Both flanks of a patrol robot carry a coloured marker light near the rear wheel, 240 a year, that must be visible along the robot's side and keep rain out of the body. The shell is 3 mm thick and leans inward by 9°; a slot with round ends, 117 mm long and 10.2 high, is cut level through it, and the light goes in from behind. A white LED board, 96 × 14 mm and 1.4 W, has to be held behind the slot with its LEDs facing out and clear of the lens.

One piece can be lens, seal and board holder. It is printed solid in tinted PETG, so the white LEDs take the lens's colour and no paint is needed.

The lens is 116 × 9 mm with round ends. That leaves about half a millimetre in the slot, and room for the skew that a level cut makes in a leaning wall. It stands 1 mm proud of the shell, so some light leaves sideways.

Behind the wall a flange of 124 × 16 mm, 5 thick, laps the slot by about 3 mm all round. The glue there both holds the light and keeps water out.

A pocket of 88 × 10 mm, 3 deep, makes room for the LEDs. The board rests on its rim, by 4 mm at the ends and 2 along the sides, and is stuck there with double-sided tape that peels off when the board is changed. Printed on the flange's back, the part needs no support: the pocket's roof spans only 10 mm.

The model, in FreeCAD:

```python
"""Rear light strip."""

import FreeCAD as App
import Part
from FreeCAD import Vector

WALL = 3
BOND = 0.1  # glue line
STRIP_HEIGHT, STRIP_PROUD = 9, 1
STRIPS = ((-216, 241, 0, 116), (195, 233, -3.5, 132))  # x and z of the middle, slope, length
LIGHT_BOARD = (96, 14)


def rounded_box(length, width, height, radius, z):
    box = Part.makeBox(length, width, height, Vector(-length / 2, -width / 2, z))
    upright = [e for e in box.Edges if e.BoundBox.ZLength > height / 2]
    return box.makeFillet(radius, upright)


def slot(length, width, height, z):
    r = width / 2
    x = length / 2 - r
    wire = Part.Wire([
        Part.LineSegment(Vector(-x, -r, z), Vector(x, -r, z)).toShape(),
        Part.Arc(Vector(x, -r, z), Vector(x + r, 0, z), Vector(x, r, z)).toShape(),
        Part.LineSegment(Vector(x, r, z), Vector(-x, r, z)).toShape(),
        Part.Arc(Vector(-x, r, z), Vector(-x - r, 0, z), Vector(-x, -r, z)).toShape(),
    ])
    return Part.Face(wire).extrude(Vector(0, 0, height))


length = STRIPS[0][3]

lens = rounded_box(length + 8, STRIP_HEIGHT + 7, 5, 3, -WALL - BOND - 5)
lens = lens.fuse(slot(length, STRIP_HEIGHT, WALL + BOND + STRIP_PROUD, -WALL - BOND))
lens = lens.cut(rounded_box(LIGHT_BOARD[0] - 8, LIGHT_BOARD[1] - 4, 3, 3.5, -WALL - BOND - 5))

result = lens.removeSplitter()
Part.show(result)
```
